This piece holds the gearbox that turns the lift crank in a rack-carrying robot. Measure from the seat on the chassis (z=0), the gearbox's mounting face (x=0) and its axis (y=0), in mm.

The gearbox axis runs along x at z=80. Its flange is 136 square and 12 thick, lies against x=0 from the −x side, and has a Ø126 pilot and M8 × 30 screws at ±55 both ways. Behind the flange its Ø136 body reaches x=−60. It is lowered in 42 behind its final place and then slid forward. The crank rod pushes along y, 72 in front of the mounting face, and tips the mount most at mid-stroke: 10.5 kN, about 110 above the seat.

The chassis offers M10 threads at x=−70 and 38, y=±68, and Ø8 dowels at x=14, y=±68. The lift frame comes down to z=153. Indoor, dry. Make 1,500 a year.

An upright on a foot that reaches both ways is a T, and a T profile in 6061-T6 needs little more than sawing, boring, drilling and tapping. I cut it 156 mm long, which leaves 15 mm on each side of the pilot bore. The upright is 28 mm thick, so the M8 screws have 18 mm of thread after the flange. It ends at z=148, 5 mm under the lift frame.

The rod's push tips the mount with 10.5 kN × 110 mm = 1.16 kN m. Across the 136 mm between the screws that is 8.5 kN, most of it on the M10 screw nearest the upright.

The foot is 15 mm thick at the screws. Under the gearbox it thins to 10 mm, because the flange's lower edge lies at z=12. The thick rear end is scooped to Ø139, so the gearbox's round body can pass over it on the way in. One dowel gets a round hole and the other a slot.

The model, in FreeCAD:

```python
"""Lift mount. A length of T profile along y; the reducer's flange lies on x = 0, its foot on z = 0."""

import FreeCAD as App
import Part
from FreeCAD import Vector

LIFT_REDUCER = dict(flange=136, pilot=126, bolt=55, d=136, body=48, nose=36, carrier=116, output=106, circle=84, spigot=20, ratio=250)  # short and wide, for the moment of the overhung crank
DOWEL_DEPTH = 13
DOWEL_SLIP = 8.03
DOWEL_SLOT = 0.6  # of each pair of dowels, one goes into a round hole and one into a slot that points at it and has this travel
CRANK_Z = 122
MOUNT_T, MOUNT_W, MOUNT_Z, MOUNT_FOOT, MOUNT_FOOT_T, MOUNT_BOLTS = 28, 156, 42, (-81, 48), 15, ((-70, 38), 68)
MOUNT_WAIST, MOUNT_SCOOP = (-59, 10), 139  # the foot is thinner under the reducer: from where, and how thick; its thick end is scooped out to this diameter, for the reducer to slide in


def grid(centre, dx, dy):
    return [(centre[0] + i * dx / 2, centre[1] + j * dy / 2) for i in (1, -1) for j in (1, -1)]


MOUNT_SCREWS = [(x, k * MOUNT_BOLTS[1]) for x in MOUNT_BOLTS[0] for k in (1, -1)]
MOUNT_DOWELS = [(MOUNT_T / 2, k * MOUNT_BOLTS[1]) for k in (-1, 1)]
MOUNT_REDUCER_SCREWS = grid((0, 0), 2 * LIFT_REDUCER["bolt"], 2 * LIFT_REDUCER["bolt"])
THREADS = {3: (0.5, 3.4), 4: (0.7, 4.5), 5: (0.8, 5.5), 6: (1, 6.6), 8: (1.25, 9), 10: (1.5, 11)}
X = Vector(1, 0, 0)


def dowel_slot(place):
    """A slot along y, up from z = 0."""
    x, y = place
    r, t = DOWEL_SLIP / 2, DOWEL_SLOT / 2
    a, b = Vector(x + r, y - t, 0), Vector(x + r, y + t, 0)
    c, d = Vector(x - r, y + t, 0), Vector(x - r, y - t, 0)
    wire = Part.Wire([
        Part.LineSegment(a, b).toShape(),
        Part.Arc(b, Vector(x, y + t + r, 0), c).toShape(),
        Part.LineSegment(c, d).toShape(),
        Part.Arc(d, Vector(x, y - t - r, 0), a).toShape(),
    ])
    return Part.Face(wire).extrude(Vector(0, 0, DOWEL_DEPTH))


def dowel_sockets(places):
    """A round hole for the first dowel and a slot for the second, up from z = 0."""
    return [Part.makeCylinder(DOWEL_SLIP / 2, DOWEL_DEPTH, Vector(*places[0], 0)), dowel_slot(places[1])]


MOUNT_SCOOP_L = MOUNT_WAIST[0] - MOUNT_FOOT[0] + MOUNT_FOOT_T - MOUNT_WAIST[1]


def lift_mount_profile():
    top, foot, (step, waist) = CRANK_Z + LIFT_REDUCER["flange"] / 2 - MOUNT_Z, MOUNT_FOOT_T, MOUNT_WAIST
    points = [(MOUNT_FOOT[0], 0), (MOUNT_FOOT[1], 0), (MOUNT_FOOT[1], foot), (MOUNT_T, foot), (MOUNT_T, top), (0, top), (0, waist), (step + foot - waist, waist), (step, foot), (MOUNT_FOOT[0], foot)]
    face = Part.Face(Part.makePolygon([Vector(x, -MOUNT_W / 2, z) for x, z in points + points[:1]]))
    profile = face.extrude(Vector(0, MOUNT_W, 0))
    return profile.makeFillet(1.5, [e for e in profile.Edges if e.BoundBox.YLength > MOUNT_W - 1])


height = CRANK_Z - MOUNT_Z
mount = lift_mount_profile()

# dowel sockets, with their lead-ins
mount = mount.cut(dowel_sockets(MOUNT_DOWELS))
mouths = [e for e in mount.Edges if abs(e.CenterOfMass.z) < 1e-4 and abs(e.CenterOfMass.x - MOUNT_T / 2) < DOWEL_SLIP]
mount = mount.makeChamfer(0.5, mouths)

# reducer's pilot, with its lead-in, and screws
pilot = LIFT_REDUCER["pilot"] / 2
mount = mount.cut(Part.makeCylinder(pilot, MOUNT_T, Vector(0, 0, height), X))
mount = mount.cut(Part.makeCone(pilot + 0.5, pilot, 0.5, Vector(0, 0, height), X))
mount = mount.cut([Part.makeCylinder(4, MOUNT_T, Vector(0, y, height + z), X) for z, y in MOUNT_REDUCER_SCREWS])

# scoop in the thick end of the foot
mount = mount.cut(Part.makeCylinder(MOUNT_SCOOP / 2, MOUNT_SCOOP_L, Vector(MOUNT_FOOT[0], 0, height), X))

# screws through the foot
mount = mount.cut([Part.makeCylinder(THREADS[10][1] / 2, MOUNT_FOOT_T, Vector(x, y, 0)) for x, y in MOUNT_SCREWS])

result = mount
Part.show(result)
```
